Six valves per pump, each with one of these, make 1,800 a year. The seat closes against sea water at 83 bar, 650 times a minute.

Heights are from the shoulder that it stands on:
- Manifold: 56 mm bore, 14 mm high, with a 30° lead-in at the top; a 46 mm port below the shoulder.
- Disc: a 45° cone, from 40 mm wide at 18.5 mm to 46 mm at 21.5 mm when shut.
- Cage: stands on this part at 15 mm, pressed down with 307 N. Above that its bore is 50 mm. Four hooks reach in to 48.5 mm between 15 and 17.5 mm, and should snap on, so that the whole valve comes out together.
- O-ring: 3 mm cord, 51 mm inside.

If the cage ever comes out alone, a hooked tool from above must still be able to draw the seat.

Sea water and constant hammering call for 316 stainless, turned.

The 40 mm bore opens in a 45° cone to 45 mm at the top, 21 mm up, to match the disc. Shut, the disc presses with 8.3 × 1,590 mm² = 13.2 kN, or 40 MPa on the cone's projected ring.

Below, the body is 55.94 mm wide. A 4 mm groove holds the O-ring with 20% squeeze. Pressure on the full 56 mm, plus the spring, puts 20.7 kN on the shoulder, about 29 MPa.

At 15 mm the body steps in to carry the cage. The neck above is 48.4 mm, topped by a lip of 49.3 mm. The hooks ride over the lip's tapered top and catch under it, so cage, disc and seat leave as one.

The bore is 6 mm smaller than the port below. That leaves a 3 mm ledge under the seat, where a hook can catch it if it stays behind.

The model, in CadQuery:

```python
"""Valve seat. z = 0 is its top; the face that stands on the manifold's shoulder is at z = -21."""

import math
import cadquery as cq

PLAY = 0.06
GROOVE_W = 4
GROOVE_DEPTH = 2.4
THROAT_D = 40
SEAT_D = 56
SEAT_BORE = THROAT_D
SEAT_H = 21
SEAT_CONE = 2.5
SEAT_SPIGOT = 6
SEAT_GROOVE = -15.5
CAGE_BORE = (50, 44)
HOOK_D = CAGE_BORE[0] - 1.5
HOOK_Z = -3.5
BARB = 0.4


def turned(*corners):
    """A body of revolution about Z through (diameter, z) corners."""
    points = [(d / 2, z) for d, z in corners]
    return cq.Workplane("XZ").polyline(points).close().revolve(360, (0, 0, 0), (0, 1, 0))


def ring(d, z0, z1, bore=0, edge=0):
    """Feature: a cylinder or tube along Z, its outer edges chamfered by edge."""
    z0, z1 = sorted((z0, z1))
    wall = [(d - 2 * edge, z0), (d, z0 + edge), (d, z1 - edge), (d - 2 * edge, z1)] if edge else [(d, z0), (d, z1)]
    return turned((bore, z0), *wall, (bore, z1))


def sunk(d, depth, lead=1, angle=45):
    """Feature: a seal bore with its lead-in, down from z = 0."""
    return turned((0, 0), (0, -depth), (d, -depth), (d, -lead / math.tan(math.radians(angle))), (d + 2 * lead, 0))


def groove(bore, z):
    """Feature: the groove for an O-ring that seals in this bore."""
    return ring(bore + 1, z - GROOVE_W / 2, z + GROOVE_W / 2, bore - 2 * GROOVE_DEPTH)


spigot, neck = HOOK_D + 2 * BARB, HOOK_D - 0.1  # the cage's hooks snap over the spigot, and centre it on the neck
seat = (
    ring(SEAT_D - PLAY, -SEAT_H, -SEAT_SPIGOT, edge=0.5)
    .union(turned((0, -SEAT_SPIGOT), (neck, -SEAT_SPIGOT), (neck, HOOK_Z + 0.1), (spigot, HOOK_Z + 0.1), (spigot, -2), (spigot - 1.2, 0), (0, 0)))
    .cut(sunk(SEAT_BORE, SEAT_H, SEAT_CONE))
    .cut(groove(SEAT_D, SEAT_GROOVE))
)

result = seat
```
